Two alike halves enclose each pole of a 690 V, 125 A switch-fuse. Design that half. Positions are depth from the mounting plate / height from the rotor axis, in mm.

- Poles: 36 apart, M5 mounting screws between them.
- Rotor journal: 16.1 diameter at the pole's middle, tapering to 15.8 at its sides, at 32.5/0.
- Terminals: 20 × 3, backs at depth 19, heights ±36 to ±78.3. Square M8 nuts behind, at ±70.5, take 13 N m.
- Copper knives and clip straps: 4 thick, on the pole's middle.
- Fuse: body 30 wide, back at depth 58.
- Arc plates: twelve, 1 thick, 31.6 wide, starting 18.8 from the axis. Gas leaves at top and bottom.
- Steel M5 tie rods: 46/±37.
- Seam liner: loose strip of vulcanised fibre, 28 high, 15.8 wide, 1 thick, across the seam behind the rotor, back at depth 7.1.
- Next module: registers at 32.5/±27, 5 diameter, and 68/±15, 7 diameter, a hole on one side of the axis and a peg, 0.2 smaller, on the other.
- Cover: turns on 6 mm pivots at 94/−51.5, latches above.
- Insulation: 8 mm of air to earthed metal, 8 kV impulse.
- Quantity: 120,000 a year.

The half has to locate live copper and keep it away from steel rods and the mounting plate. I mould it in PA6-GF30 V0, with 2 mm main walls and 0.5° draft. Each joint feature has its counterpart on the other side of the rotor axis, so a half turned over closes the pole, and one mould makes all 120,000.

A plain butt seam would open a short path to the tie rods and the mounting plate. Instead a 7.8 mm tube on each half runs 16 mm inside the other's sleeve, and the back wall laps by 5 mm.

Beyond 39.5 mm from the axis the half narrows from 18 to 12.75 mm. That leaves 36 − 25.5 = 10.5 mm between poles for the mounting screws.

The comb slots narrow from 1.14 to 1.0 mm over their 8 mm depth, so the arc plates wedge and stay put while the second half goes on. A 1.5 mm floor separates the fuse from the switch chamber, and slots in the end walls let the gas out.

The model, in CadQuery:

```python
"""Pole shell."""

import cadquery as cq
from math import radians, tan

PITCH = 36
WALL, DRAFT, PLAY, ROUND = 2, 0.5, 0.2, 0.6
SIDE = PITCH / 2
INNER = SIDE - WALL
NECK, SHOULDER, END, END_WALL = 12.75, 39.5, 57.5, 3
NECK_INNER = NECK - WALL
TONGUE_TOP, TONGUE_DEPTH = 81, 20.5
BACK_RELIEF = [(5, 19), (0, 19)]
BACK_LAP, BACK_TONGUE, BACK_REBATE = 5, (1, 1.9), (0.85, 2.3)  # makes the way through the seam to the mounting plate 13 long
LINER, LINER_HALF, LINER_BACK, LINER_HOOK = 1, 14, 7.1, (6, 9.6, 12, 15.6)  # covers the seam where the two laps meet
SHELL_FRONT, SHELL_RIM, RIM_STEP = 103.5, 98.5, 8.5
AIR_DEPTH, AIR_TOP = 81.5, 46
NOTCH_DEPTH, NOTCH_HALF = 72, 5
LUG_DEPTH, LUG_TOP, LUG_CHAMFER, LUG_BLEND, MOUNT_SLOT = 9, 79.5, 3, 3, 5.4  # M5 screws between the poles
LABEL_SEAT, LABEL_SINK = (11.5, 52, -17.5, 17.5), 0.4
TOP_RIB, TOP_BLOCK, TOP_BLOCK_HALF = (48.5, 50, 57, 58.5), (40, 52, 57, 59.7), 1.5
VENTS = [((50.5, 54.5, 56.5, 60), 11.5), ((65.5, 69, 53.5, 60), 8), ((75.5, 79, 52, 60), 7)]  # box, inner end
TOP_SINKS = [((32, 36, 56.8, 60), 8.5), ((53, 82, 56.8, 60), 0.6)]  # box, half width
NECK_SINK, NECK_SINK_END = (29.5, 38, 39.6, 42.5), 12
CATCH_EDGE, CATCH_SILL = 94, 53.8  # the cover's catch hooks 1.8 deep behind a sill
CATCH_CUT = [(81, 2.2), (84, 4), (90.9, 4), (91, 7.5), (CATCH_EDGE - 0.1, 7.5), (CATCH_EDGE, 4), (SHELL_FRONT + 1, 4)]
PIVOT, PIVOT_D, PIVOT_LENGTH = (94, 51.5), 6, 1.6
SHAFT_DEPTH, BEARING_D, BEARING_END = 32.5, 16.1, 12.5
DOWELS, DOWEL_LENGTH = [(SHAFT_DEPTH, 27, 5), (68, 15, 7)], 1.2  # depth, height, diameter
TIE, TIE_HOLE, TIE_TUBE, TIE_SPIGOT, TIE_LAP = (46, 37), 5.4, 10.4, 7.8, 8
RIVET, RIVET_D, RIVET_SEAT, RIVET_SINK_D = (67, 44.5), 3, 9, 7
RIVET_TUBE, RIVET_SPIGOT, RIVET_LAP = 8.2, 5.5, 7
FLOOR_BACK, FLOOR = 56.5, 58
BAFFLE = (70.5, 72.5, 46, 56)  # leads arc gas to the middle vent
LEDGE_FRONT, LEDGE_HALF, LEDGE_LIP = 98, 6.5, 3.6
SPRING_STOP = [(70, 42.5), (73.6, 42.5), (73.6, 46.3), (83, 46.3), (83, 47.8), (72, 47.8), (72, 46.5), (70, 46.5)]
KNIFE_RIBS = [(1, 17, 26, 28), (49, 57, 22, 24)]
BAR = 3
TERMINAL_WIDTH = 20
TERMINAL_BACK = 19
TERMINAL_FOOT = 36
BOLT_HEIGHT = 70.5
BOLT_HOLE = 8.5
KEY_HEIGHT = 51
KEY_WIDTH = 4
KEY_DEPTH = 2
NUT_FLATS, NUT_THICK, NUT_SILL, NUT_WINDOW, NUT_RIBS = 13, 6.5, 3, 8, 5  # square nut to DIN 557, caged on all four flats
NUT_FLOOR, NUT_ROOF = BOLT_HEIGHT - (NUT_FLATS + 0.3) / 2, BOLT_HEIGHT + (NUT_FLATS + 0.3) / 2
KNIFE = 4
ARC_PLATE = 1
ARC_FOOT = 18.8
ARC_OFFSETS = (-2.5, 0, 2.5)
ARC_LEAD = 21
COMB = 8
COMB_WALL = 1.1
ARC_LONG, ARC_SHORT = 10.2, 5.6
CHUTES = [(ARC_LEAD + 90 * k, length) for k, length in enumerate((ARC_SHORT, ARC_LONG) * 2)]  # one in each break: angle, length of its plates
CLIP_GAP = 57
JAW = 1.5
CLIP_KEYS = [(57, 67.2, 27.2, 28.5), (48, 65, 40, 42), (44.7, 46.7, 28.5, 33)]  # ribs under, over and behind the strap
CLIP_WALL = (65.7, 67.2)


def about_x(points):
    return [*points, *[(x, -y) for x, y in reversed(points)]]


def rect(x0, x1, y0, y1):
    return [(x0, y0), (x1, y0), (x1, y1), (x0, y1)]


def inset(points, distance):
    """The corners of a polygon whose sides have all moved inward."""
    corners = [cq.Vector(x, y, 0) for x, y in points]
    sides = list(zip(corners, corners[1:] + corners[:1]))
    axis = cq.Vector(0, 0, sum(a.cross(b).z for a, b in sides)).normalized()
    inward = [axis.cross((b - a).normalized()) for a, b in sides]
    return [p + (m + n) * (distance / (1 + m.dot(n))) for p, m, n in zip(corners, inward[-1:] + inward, inward)]


def prism(points, start, end):
    """The polygon extruded along Z from start to end, narrowing by the draft angle."""
    root = [cq.Vector(x, y, start) for x, y in points]
    tip = [cq.Vector(p.x, p.y, end) for p in inset(points, abs(end - start) * tan(radians(DRAFT)))]
    sides = zip(root, root[1:] + root[:1], tip[1:] + tip[:1], tip)
    faces = [cq.Face.makeFromWires(cq.Wire.makePolygon(list(loop), close=True)) for loop in (root, tip, *sides)]
    return cq.Workplane(obj=cq.Solid.makeSolid(cq.Shell.makeShell(faces)))


def disc(diameter, at, start, end):
    """A round prism with the same draft."""
    height = abs(end - start)
    way = cq.Vector(0, 0, 1 if end > start else -1)
    tip = diameter / 2 - height * tan(radians(DRAFT))
    return cq.Workplane(obj=cq.Solid.makeCone(diameter / 2, tip, height, cq.Vector(*at, start), way))


def twice(tool):
    return tool.mirror("XZ", union=True)


def room(points, start, end):
    """A drafted hollow with rounded corners."""
    return prism(points, start, end).edges("not <Z").fillet(ROUND)


def stacking_face(body, bearing_end, dowels):
    """Shaft bearing, and the pegs and holes by which a module sits on the next."""
    body = body.union(disc(BEARING_D + 2 * WALL, (SHAFT_DEPTH, 0), INNER, bearing_end))
    body = body.cut(disc(BEARING_D + 0.1, (SHAFT_DEPTH, 0), bearing_end, SIDE))
    for depth, height, diameter in dowels:
        body = body.union(disc(diameter - PLAY, (depth, -height), SIDE, SIDE + DOWEL_LENGTH))
        body = body.cut(disc(diameter, (depth, height), SIDE, INNER))
    return body


def lapped_tube(body, at, diameter, spigot, lap, hole, root, mouth):
    """Sleeves above and below for a steel fastener: one runs inside the other shell's, from -lap to lap, for creepage."""
    upper, lower = at, (at[0], -at[1])
    return (
        body.cut(disc(diameter + PLAY, upper, 0, lap))
        .union(disc(diameter, upper, root, lap))
        .union(disc(spigot, upper, lap, -lap))
        .union(disc(diameter, lower, root, -lap))
        .cut(disc(spigot + PLAY, lower, -lap, lap + PLAY))
        .cut(disc(hole + PLAY, upper, -lap, mouth))
        .cut(disc(hole, lower, lap, mouth))
    )


def round_shaft(tool, angle):
    return tool.rotate((0, 0, 0), (0, 0, 1), angle).translate((SHAFT_DEPTH, 0, 0))


def back_strip(near, far, short, end):
    """The upper half of the back wall, between two distances from its outside."""
    depth, height = BACK_RELIEF[0]
    outer, inner = ([(depth + d, short), (depth + d, height + d), (d, height + d), (d, NUT_ROOF - short)] for d in (near, far))
    strip = cq.Sketch().polygon([*outer, *inner[::-1], outer[0]]).vertices().fillet(0.4)
    return cq.Workplane("XY").placeSketch(strip).extrude(end, taper=DRAFT)


def shell_body():
    body = prism(about_x([*BACK_RELIEF, (0, LUG_TOP), (LUG_DEPTH + 1, LUG_TOP), (TONGUE_DEPTH, TONGUE_TOP), (TONGUE_DEPTH, END),
                          (SHELL_FRONT, END), (SHELL_FRONT, AIR_TOP), (AIR_DEPTH, AIR_TOP)]), 0, NECK)
    body = body.union(prism([*about_x([(0, SHOULDER), *BACK_RELIEF[::-1]]), (SHELL_FRONT, -SHOULDER), (SHELL_FRONT, -RIM_STEP), (SHELL_RIM, -RIM_STEP),
                             *about_x([(SHELL_RIM, -NOTCH_HALF), (NOTCH_DEPTH, -NOTCH_HALF)]), (SHELL_RIM, SHOULDER)], 0, SIDE))
    body = body.union(twice(disc(TIE_TUBE + 2 * PLAY, TIE, 0, SIDE)))
    # mounting lugs, each with half a screw slot
    lug = (
        cq.Workplane("XY")
        .moveTo(0, SHOULDER - 1)
        .lineTo(TONGUE_DEPTH, SHOULDER - 1)
        .lineTo(TONGUE_DEPTH, SHOULDER)
        .lineTo(LUG_DEPTH + LUG_BLEND, SHOULDER)
        .tangentArcPoint((LUG_DEPTH, SHOULDER + LUG_BLEND), relative=False)
        .lineTo(LUG_DEPTH, LUG_TOP)
        .lineTo(0, LUG_TOP)
        .close()
        .extrude(SIDE, taper=DRAFT)
    )
    screw_slot = (
        cq.Workplane("YZ")
        .moveTo(SHOULDER + TONGUE_TOP / 2, SIDE)
        .slot2D(TONGUE_TOP, MOUNT_SLOT)
        .extrude(LUG_DEPTH + LUG_BLEND)
    )
    lug_chamfer = (
        cq.Workplane("YZ")
        .polyline([(LUG_TOP, NECK), (LUG_TOP, SIDE), (LUG_TOP - 2 * LUG_CHAMFER, SIDE)])
        .close()
        .extrude(LUG_DEPTH + LUG_BLEND)
    )
    return body.union(twice(lug)).cut(twice(screw_slot)).cut(twice(lug_chamfer))


room_back = [(x + WALL, y + WALL) for x, y in BACK_RELIEF]
terminal_front, nut_back = TERMINAL_BACK + BAR, TERMINAL_BACK - NUT_THICK - 0.1

shell = shell_body()
shell = shell.union(twice(prism(rect(*TOP_RIB), 0, NECK)))
shell = shell.union(twice(prism(rect(*TOP_BLOCK), 0, TOP_BLOCK_HALF)))

# switch chamber, fuse bay and nut cages
for height, width in ((END - END_WALL, NECK_INNER), (SHOULDER - WALL, INNER)):
    shell = shell.cut(room(about_x([*room_back, (WALL, height), (SHELL_FRONT + 1, height)]), 0, width))
shell = shell.cut(twice(prism(rect(WALL, TERMINAL_BACK - WALL, SHOULDER, NUT_ROOF), 0, NECK_INNER)))
for heights in ((SHOULDER - 2 * WALL, NUT_FLOOR - NUT_SILL), (NUT_FLOOR, LUG_TOP - 2 * WALL)):
    shell = shell.cut(twice(prism(rect(WALL, LUG_DEPTH - WALL, *heights), 0, INNER - MOUNT_SLOT / 2)))
shell = (
    shell.cut(twice(prism(rect(nut_back, terminal_front, NUT_FLOOR, NUT_ROOF), 0, NUT_WINDOW)))
    .cut(twice(prism(rect(TERMINAL_BACK - 1.5, terminal_front, BOLT_HEIGHT, TONGUE_TOP - WALL), 0, NUT_WINDOW)))
    .union(twice(prism(rect(1, TERMINAL_BACK - 1, NUT_FLOOR - NUT_SILL, NUT_FLOOR), NECK_INNER, 0)))
    .union(twice(prism(rect(nut_back - WALL, nut_back, NUT_FLOOR - 1, NUT_ROOF + 1), NECK_INNER, BOLT_HOLE / 2 + PLAY)))
)
for low in (BOLT_HEIGHT - NUT_RIBS, BOLT_HEIGHT + NUT_RIBS - WALL):
    shell = shell.union(twice(prism(rect(nut_back - 1, TERMINAL_BACK, low, low + WALL), NECK_INNER, NUT_FLATS / 2 + 0.1)))

# keyed slots for the terminals
key = rect(TERMINAL_BACK - 1, terminal_front + 1, KEY_HEIGHT - KEY_WIDTH / 2 + 0.1, KEY_HEIGHT + KEY_WIDTH / 2 - 0.1)
shell = (
    shell.union(twice(prism(rect(TERMINAL_BACK - WALL, terminal_front + WALL, SHOULDER, END - 1), NECK_INNER, KNIFE / 2 + 0.5)))
    .cut(twice(prism(rect(TERMINAL_BACK - 0.1, terminal_front + 0.1, TERMINAL_FOOT, TONGUE_TOP + 1), 0, TERMINAL_WIDTH / 2 + PLAY)))
    .union(twice(prism(key, NECK_INNER, TERMINAL_WIDTH / 2 - KEY_DEPTH + 0.6)))
)

# floor of the fuse bay, and the pocket that holds each clip
shell = shell.union(prism(rect(FLOOR_BACK, FLOOR, 0.1 - CLIP_GAP / 2, CLIP_GAP / 2 - 0.1), INNER, 0))
for rib in CLIP_KEYS:
    shell = shell.union(twice(prism(rect(*rib), INNER if rib[3] < SHOULDER else NECK_INNER, 0)))
for root, top in ((INNER, SHOULDER - 1), (NECK_INNER, RIVET[1])):
    shell = shell.union(twice(prism(rect(*CLIP_WALL, CLIP_GAP / 2 - 1, top), root, KNIFE / 2 + JAW + 0.1)))
shell = shell.union(twice(prism(rect(*BAFFLE), NECK_INNER, 0)))
for rib in KNIFE_RIBS:
    shell = shell.union(twice(prism(rect(*rib), INNER, KNIFE / 2 + 0.1)))

# the seam of the back wall is lapped and lined
shell = (
    shell.union(back_strip(*BACK_TONGUE, PLAY, -BACK_LAP))
    .union(twice(prism(rect(*LINER_HOOK), INNER, BACK_LAP + 0.5)))
    .cut(prism(rect(LINER_BACK - 0.1, LINER_BACK + LINER + PLAY, -LINER_HALF - PLAY, LINER_HALF + PLAY), 0, COMB))
    .cut(back_strip(*BACK_REBATE, 0, BACK_LAP + PLAY).mirror("XZ"))
)

# ledges that lead the fuse blade in; they run out to the side wall
shell = (
    shell.union(twice(prism(rect(CLIP_WALL[1] - 1, LEDGE_FRONT, CLIP_GAP / 2, CLIP_GAP / 2 + WALL), INNER, LEDGE_HALF)))
    .union(twice(prism(rect(LEDGE_FRONT - 3, LEDGE_FRONT, CLIP_GAP / 2, CLIP_GAP / 2 + WALL), INNER, LEDGE_LIP)))
    .union(twice(prism(SPRING_STOP, NECK_INNER, WALL)))
    .union(twice(prism(rect(CATCH_EDGE, CATCH_EDGE + WALL, CATCH_SILL, END - 1), NECK_INNER, 0)))
)

# the arc plates wedge into the combs of one shell; the plain wall of the other keeps them in
slot = ARC_PLATE / 2 + (INNER - COMB) * tan(radians(DRAFT))
half = ARC_OFFSETS[-1] + slot + COMB_WALL
for angle, length in CHUTES:
    comb = prism(rect(ARC_FOOT - COMB_WALL, ARC_FOOT + length + COMB_WALL, -half, half), INNER, COMB)
    shell = shell.union(round_shaft(comb, angle))
    for offset in ARC_OFFSETS:
        plate = prism(rect(ARC_FOOT - 0.1, ARC_FOOT + length + 0.1, offset - slot, offset + slot), COMB, INNER)
        shell = shell.cut(round_shaft(plate, angle))
shell = shell.union(disc(DOWELS[0][2] + 3, DOWELS[0][:2], INNER, INNER - 1.5))
shell = lapped_tube(shell, TIE, TIE_TUBE, TIE_SPIGOT, TIE_LAP, TIE_HOLE, INNER, SIDE)
shell = shell.union(twice(disc(RIVET_SINK_D + 3, RIVET, NECK_INNER, RIVET_SEAT - WALL)))
shell = lapped_tube(shell, RIVET, RIVET_TUBE, RIVET_SPIGOT, RIVET_LAP, RIVET_D + PLAY, RIVET_SEAT, RIVET_SEAT)
shell = shell.cut(twice(disc(RIVET_SINK_D, RIVET, NECK, RIVET_SEAT)))

# outside
shell = stacking_face(shell, BEARING_END, DOWELS)
shell = shell.cut(prism(rect(*LABEL_SEAT), SIDE, SIDE - LABEL_SINK))
shell = shell.union(twice(disc(PIVOT_D, PIVOT, NECK, NECK + PIVOT_LENGTH)))
for box, end in VENTS:
    shell = shell.cut(twice(prism(rect(*box), NECK, end)))
for box, end in TOP_SINKS:
    shell = shell.cut(twice(prism(rect(*box), 0, end)))
shell = shell.cut(twice(prism(rect(*NECK_SINK), NECK, NECK_SINK_END)))
catch = (
    cq.Workplane("XZ")
    .workplane(offset=END - END_WALL - 1)
    .polyline(about_x(CATCH_CUT))
    .close()
    .extrude(END_WALL + 2)
)
shell = shell.cut(twice(catch))

result = shell
```
